Needed: 5,000 a year of the part that carries an actuator on a plastic valve. Heights are above the pipe's axis.

- Valve neck, below: round, 48.8 mm across at 30 mm, narrowing 0.5 degrees a side to its top at 85 mm. Four round lobes, 12 mm across at 30 mm and narrowing 0.6 degrees a side, stand on a 50 mm circle at 45 degrees to the pipe.
- The neck holds two M6 lock nuts at 73 mm, facing outward along the pipe.
- Actuator, above: flat face at 109 mm, 157 mm long along the pipe and 71 mm wide, with M6 holes on a 50 mm circle and M8 on a 70 mm circle, both at 45 degrees and 12 mm deep.
- A 26 mm coupling turns in the middle from 86 mm up.
- Union nuts below reach 59.5 mm.
- It resists 65 N m without play, and carries the actuator sideways if the pipe stands upright.
- Damp, with chemical splashes.

Play here would show up as lost ball angle, so the socket copies the neck's taper and two M6 cross screws at 73 mm clamp it home. The four lobes take the torque: 65 N m / (4 x 25 mm) = 650 N each. Their sockets are the lobes' own size, 12 mm across at 30 mm, with the same taper: only 0.05 mm more a side would let the adapter turn 0.05 / 25 = 0.002 rad, or 0.1 degrees, each way once the torque beats the cross screws' grip.

Splashes and a shape full of pockets favour a moulding, and the load asks for stiffness: polypropylene with 30% glass. Only the two cross holes are drilled.

I use the actuator's M6 circle because it matches the lobes. The same four bores take the lobes below and let the screws in from underneath, up to a 6 mm roof. Holes of 8.3 mm there leave room for steel sleeves, so that the plastic doesn't creep under the screws.

Outside, a shell with 3.5 mm walls widens from 75 x 64 mm at the foot to 100 x 91 mm at the actuator, which steadies it sideways. Its two ends do this, 100 mm apart over all; the middles of its long sides stand outside the actuator's 71 mm face and carry nothing there. It is open at the top, with ribs to the central tower. The foot at 61 mm clears the union nuts.

CAD program (CadQuery, mm):

```python
"""Adapter."""

from math import cos, pi, radians, sin, tan
import cadquery as cq

QUADRANTS = [(1, 1), (-1, 1), (-1, -1), (1, -1)]
F05 = [(25 * cos(pi / 4) * i, 25 * sin(pi / 4) * j) for i, j in QUADRANTS]  # ISO 5211, M6
VALVE_Z = -163
NECK_R, NECK_TOP, LOBE_R, NECK_DRAFT, LOBE_DRAFT = 24.4, 85, 6, 0.5, 0.6
NECK_ROOT = 30
NECK_SCREW_Z = 73
ADAPTER_FOOT, ADAPTER_ROOF, ADAPTER_SEAT = 61, 6, 28
TOP = 54


def turned(outline):
    """A solid of revolution from (radius, length) points."""
    return cq.Workplane("XZ").polyline(outline).close().revolve(360, (0, 0, 0), (0, 1, 0))


def post(r, start, end, draft=1.0):
    """A round post or core pin along Z, which narrows from start to end."""
    return turned([(0, start), (r, start), (r - abs(end - start) * tan(radians(draft)), end), (0, end)])


def f05_posts(r, start, end, draft=1.0):
    """A post at each of the F05 screws."""
    pin = post(r, start, end, draft).val()
    return cq.Workplane("XY").pushPoints(F05).eachpoint(lambda loc: pin.moved(loc))


def barrel(a, b, z, corner, bulge=(4.5, 5.5)):
    """A rounded oblong with bulging sides, 2a by 2b."""
    u, v = a - bulge[0], b - bulge[1]
    outline = (
        cq.Workplane("XY", origin=(0, 0, z))
        .moveTo(u, -v)
        .threePointArc((a, 0), (u, v))
        .threePointArc((0, b), (-u, v))
        .threePointArc((-a, 0), (-u, -v))
        .threePointArc((0, -b), (u, -v))
        .wire()
        .val()
    )
    return outline.fillet2D(corner, outline.Vertices())


def lofted(rows):
    """A ruled loft through barrel outlines."""
    return cq.Workplane(obj=cq.Solid.makeLoft([barrel(*row) for row in rows], True))


ADAPTER_TOP = -TOP - VALVE_Z
ADAPTER_SHAPE = [(37.5, 32, ADAPTER_FOOT, 8, (3, 10)), (40.5, 37, 71, 10, (4, 12)), (44, 43, 98, 20, (7.5, 12)), (50, 45.5, ADAPTER_TOP, 24, (9, 13))]  # half sizes, Z, corner, bulge

wall, under = 3.5, ADAPTER_TOP - ADAPTER_ROOF

# hollow toward the actuator, round a ribbed tower
hollow = (
    lofted([(a - wall, b - wall, z + wall * (z == ADAPTER_FOOT), r - wall, s) for a, b, z, r, s in ADAPTER_SHAPE])
    .cut(post(NECK_R + 3.8, ADAPTER_FOOT, ADAPTER_TOP, 3.5))
    .cut(f05_posts(LOBE_R + 3.1, ADAPTER_FOOT, ADAPTER_TOP, 0.6))
)
for size, top in (((3.5, 100), ADAPTER_TOP), ((2 * ADAPTER_SEAT + 0.8, 14), NECK_SCREW_Z + 7.5)):  # ribs; pads for the cross screws
    hollow = hollow.cut(
        cq.Workplane("XY", origin=(0, 0, ADAPTER_FOOT)).rect(*size).extrude(top - ADAPTER_FOOT, taper=0.6)
    )

adapter = (
    lofted(ADAPTER_SHAPE)
    .cut(hollow)
    .cut(post(NECK_R + 0.02, NECK_ROOT, NECK_TOP, NECK_DRAFT))  # the socket follows the neck's taper, 0.02 mm wider a side; the cross screws pull its walls in
    .cut(turned([(0, NECK_TOP), (NECK_R - 2.6, NECK_TOP), (NECK_R - 3.2, under + 2), (14, under + 2), (13.8, ADAPTER_TOP), (0, ADAPTER_TOP)]))
    .cut(f05_posts(LOBE_R, NECK_ROOT, under, LOBE_DRAFT))  # the lobes' own size, so that the adapter can't turn on them
    .cut(f05_posts(4.15, under, ADAPTER_TOP))
)

for i in (1, -1):
    seat = cq.Workplane("YZ", origin=(i * ADAPTER_SEAT, 0, NECK_SCREW_Z))
    adapter = adapter.cut(seat.circle(6.25).extrude(20 * i))  # two screws clamp the socket to the valve's neck
    adapter = adapter.cut(seat.circle(3.3).extrude(-8 * i))

result = adapter
```
